A robot's milling spindle has its own power line, which starts at the side of the base. This box holds the sockets there and protects the plugs' backs from chips. A separate lid closes its front and long sides.

Datum: on the face of the base's flat pad, 6.5 along x and 4 up from its centre; x along the base, y up, z outward (mm).
- Pad threads: M8 at x = 95 and -62, y = ±24; an M6 earth screw at (30, -10); M6 for the conduit holder at (-86, -6) and (-108, -44).
- Two M23 flange sockets, one facing each way along x: body 24, flange 35 square, four M4 on a 40 circle, 40 deep behind the flange.
- One conduit holder inside, on two M6 set 44 apart, so that a pull never reaches the plugs.
- The lid is held by two M6 screws from the front, often undone.
- Our tumbler takes only small pieces.
- 1,500 a year.

Sockets at both ends and a holder between them ask for a long, low tray. One strip of 2.66 mm DC01, laser-cut and folded four times, gives the back, both ends and a 50 mm flange turned in at each end. The long sides stay open for wiring, and the lid covers them.

It is 356 mm long, so both sockets, each 40 mm deep, leave 276 mm between their backs for the holder and the cables' bends. The 78 mm depth takes the socket flanges with room to spare.

Each end has a 26 mm hole and four M4 clearance holes. The holder's M6 screws pass through the back into the base, so its pull goes into the casting and not into the sheet.

Two 8.7 mm holes in one flange take clinch nuts, since this sheet is too thin for threads that are often undone. The box is too long for the tumbler, so its cut edges are brushed by 0.2 mm before painting.

The part in FreeCAD (millimetres):

```python
"""Connector box."""

import math
import FreeCAD as App
import Part
from FreeCAD import Vector

X, Y, Z = Vector(1, 0, 0), Vector(0, 1, 0), Vector(0, 0, 1)
CLEAR = {4: 4.5, 5: 5.5, 6: 6.6, 8: 9, 10: 11, 12: 13.5, 16: 17.5}  # ISO 273


def polar(radius, angle):
    return radius * math.cos(math.radians(angle)), radius * math.sin(math.radians(angle))


def ring(radius, count, first=0):
    return [polar(radius, first + 360 * k / count) for k in range(count)]


BOX_SIZE = (356, 78, 128)
BRUSHED_EDGE = 0.2  # what the deburring brush takes off the box and its lid
BOX_HOLDER_AT = (-97, -25)
HOLDER_BOLTS = [(BOX_HOLDER_AT[0] + x, BOX_HOLDER_AT[1] + y) for x, y in ring(22, 2, 60)]
BOX_BOLTS = [(95, 24), (-62, 24), (-62, -24), (95, -24)]
BOX_LID_BOLTS = [(150, 32), (150, -32)]
BOX_EARTH_BOLT = [(30, -10)]

length, height = BOX_SIZE[:2]
width = BOX_SIZE[2] - 6
t = 2.66
radius = 3
opening = 256


def rounded_block(length, width, height, z, radius):
    """A block centred in x and y, with its edges along y rounded."""
    block = Part.makeBox(length, width, height, Vector(-length / 2, -width / 2, z))
    return block.makeFillet(radius, [e for e in block.Edges if abs(e.CenterOfMass.y) < 1e-6])


def holes(spots, d, z, depth):
    """Holes that run down from z."""
    return [Part.makeCylinder(d / 2, depth, Vector(x, y, z), -Z) for x, y in spots]


# Bent sheet
sheet = rounded_block(length, width, height, 0, radius + t)
sheet = sheet.cut(rounded_block(length - 2 * t, width + 2, height - 2 * t, t, radius))
sheet = sheet.cut(Part.makeBox(opening, width + 2, height, Vector(-opening / 2, -width / 2 - 1, height / 2)))

BOX_OUTLETS = [(Vector(-length / 2, -14, 35), -X), (Vector(length / 2, -22, 42), X)]
CLINCH_HOLE = 8.7
OUTLET_BOLTS = ring(20, 4, 45)

BOX_CUTS = [
    *holes(BOX_BOLTS, CLEAR[8], t + 1, t + 2),
    *holes(BOX_EARTH_BOLT, CLEAR[6], t + 1, t + 2),
    *holes(HOLDER_BOLTS, CLEAR[6], t + 1, t + 2),
    *holes(BOX_LID_BOLTS, CLINCH_HOLE, height + 1, t + 2),
]
for place, way in BOX_OUTLETS:
    start = place + way
    BOX_CUTS.append(Part.makeCylinder(26 / 2, t + 2, start, -way))
    for y, z in OUTLET_BOLTS:
        BOX_CUTS.append(Part.makeCylinder(CLEAR[4] / 2, t + 2, start + Vector(0, y, z), -way))
sheet = sheet.cut(BOX_CUTS)

# The long edges of the rims, without the short ones across the sheet at its corners
rims = []
for edge in sheet.Edges:
    centre = edge.CenterOfMass
    on_side = abs(abs(centre.y) - width / 2) < 1e-4
    on_end = abs(abs(centre.x) - opening / 2) < 1e-4
    if on_side != on_end:
        rims.append(edge)

result = sheet.makeChamfer(BRUSHED_EDGE, rims)
Part.show(result)
```
